- Keeps oil mist and dust off two motors and their plugs at a robot's elbow.
- Datum: the flat seat on the housing, and the elbow axis, which is square to it.
- Seat outline: about 350 × 210 mm, already fixed.
- Tallest content: a 100 mm square motor on the axis, its end 179 mm above the seat.
- Four M5 pillars, tops 185 mm above the seat, at (−92, 10), (−36, 112), (78, −47) and (174, 48).
- A cast collar fills the outline's corner at (230, 146), from (4, 114) outward, and so crosses one long side and the end beside it. It is 150 mm above the seat at its top, its sides leaning 3°.
- A 5 mm sponge strip seals seat and collar at 3.4 mm.
- No load beyond knocks; it comes off for service. Flame-retardant.
- 1,500 a year.

A deep, light shell with a notch at one corner suits injection moulding, and ABS V0 meets the flame requirement.

- Walls are 3 mm with 2° of draft, so the 185 mm deep shell leaves the tool.
- The roof rests on the four pillars. That sets the sponge's 3.4 mm gap whatever the screw torque, and leaves about 6 mm over the motor.
- Four Ø6 holes take the M5 screws, formed by core pins.
- The notch follows the collar with 3.4 mm all round. Its faces lean 3° like the collar's, so core and cavity can shut on each other there and the tool needs no slide.
- The outer edge of the roof is rounded at 6 mm, against knocks.

The part in FreeCAD (millimetres):

```python
"""Motor cover. Y runs along the elbow axis, away from the housing; the seat lies at y = -58, and the brief's pairs are (x, z)."""

import math
import FreeCAD as App
import Part
from FreeCAD import Vector


def oblong(u0, u1, v0, v1, radius=0):
    return [(u0, v0, radius), (u1, v0, radius), (u1, v1, radius), (u0, v1, radius)]


def inset(corners, by):
    """The outline moved inward all round."""
    points = [Vector(c[0], c[1], 0) for c in corners]
    moved = []
    for k, here in enumerate(points):
        a = (here - points[k - 1]).normalize()
        b = (points[(k + 1) % len(points)] - here).normalize()
        there = here + Vector(-a.y - b.y, a.x + b.x, 0) * (by / (1 + a.dot(b)))
        moved.append((there.x, there.y, corners[k][2] - by))
    return moved


FOAM_GAP = 3.4
COVER_SEAM = -58
COVER_TOP = 130
COVER_WALL = 3
COVER_DRAFT = 2
COVER_PLAN = [(-92, -66, 24), (140, -66, 24), (196, 50, 80), (230, 146, 14), (-40, 146, 24), (-100, 96, 40), (-124, 52, 40), (-124, -20, 40)]
COVER_RIM, COLLAR_PLAN, COLLAR_TOP, COLLAR_DRAFT = COVER_SEAM + FOAM_GAP, oblong(4, 260, 114, 180, 12), 92, 3  # a cast collar fills the cover's notch
PILLAR_SPOTS = [(-92, 10), (-36, 112), (78, -47), (174, 48)]


def blend(before, corner, after, radius):
    """Start, middle and end of the arc that rounds a corner."""
    a, b = (before - corner).normalize(), (after - corner).normalize()
    half = a.getAngle(b) / 2
    leg = radius / math.tan(half)
    return corner + a * leg, corner + (a + b).normalize() * (radius / math.sin(half) - radius), corner + b * leg


def outline(corners, level):
    """A wire through rounded corners (x, z, radius), at height y = level."""
    points = [Vector(c[0], level, c[1]) for c in corners]
    arcs = [blend(points[k - 1], p, points[(k + 1) % len(points)], corners[k][2]) for k, p in enumerate(points)]
    edges = []
    for arc, following in zip(arcs, arcs[1:] + arcs[:1]):
        edges.append(Part.Arc(*arc).toShape())
        edges.append(Part.LineSegment(arc[-1], following[0]).toShape())
    return Part.Wire(edges)


def drafted(corners, level, top, edge, draft):
    """A boss that rises from an outline with draft, its far edge rounded."""
    far = inset(corners, (top - level) * math.tan(math.radians(draft)))
    boss = Part.makeLoft([outline(corners, level), outline(far, top)], True, True)
    return boss.makeFillet(edge, [e for e in boss.Edges if e.CenterOfMass.y > top - 0.01])


def cover_shell(rim):
    """The outside and the inside of the motor cover, down to a given rim."""
    plan = inset(COVER_PLAN, (rim - COVER_SEAM) * math.tan(math.radians(COVER_DRAFT)))
    return [drafted(inset(plan, wall), rim, COVER_TOP - wall, 6 - wall, COVER_DRAFT) for wall in (0, COVER_WALL)]


def cover_collar(gap):
    """The collar that passes through the cover's wall, with a gap all round."""
    return drafted(inset(COLLAR_PLAN, -gap), COVER_SEAM - 2, COLLAR_TOP + gap, 3 + gap, COLLAR_DRAFT)


def pins(level, spots, d, depth):
    """Core pins that run through a wall of that depth, under its outer face."""
    return [Part.makeCone(d / 2, (d + 0.04 * (depth + 1)) / 2, depth + 1, Vector(x, level, z), Vector(0, -1, 0)) for x, z in spots]


outside, inside = cover_shell(COVER_RIM)
result = outside.cut(inside).cut(cover_collar(FOAM_GAP))
for pin in pins(COVER_TOP, PILLAR_SPOTS, 6, COVER_WALL):
    result = result.cut(pin)

Part.show(result)
```
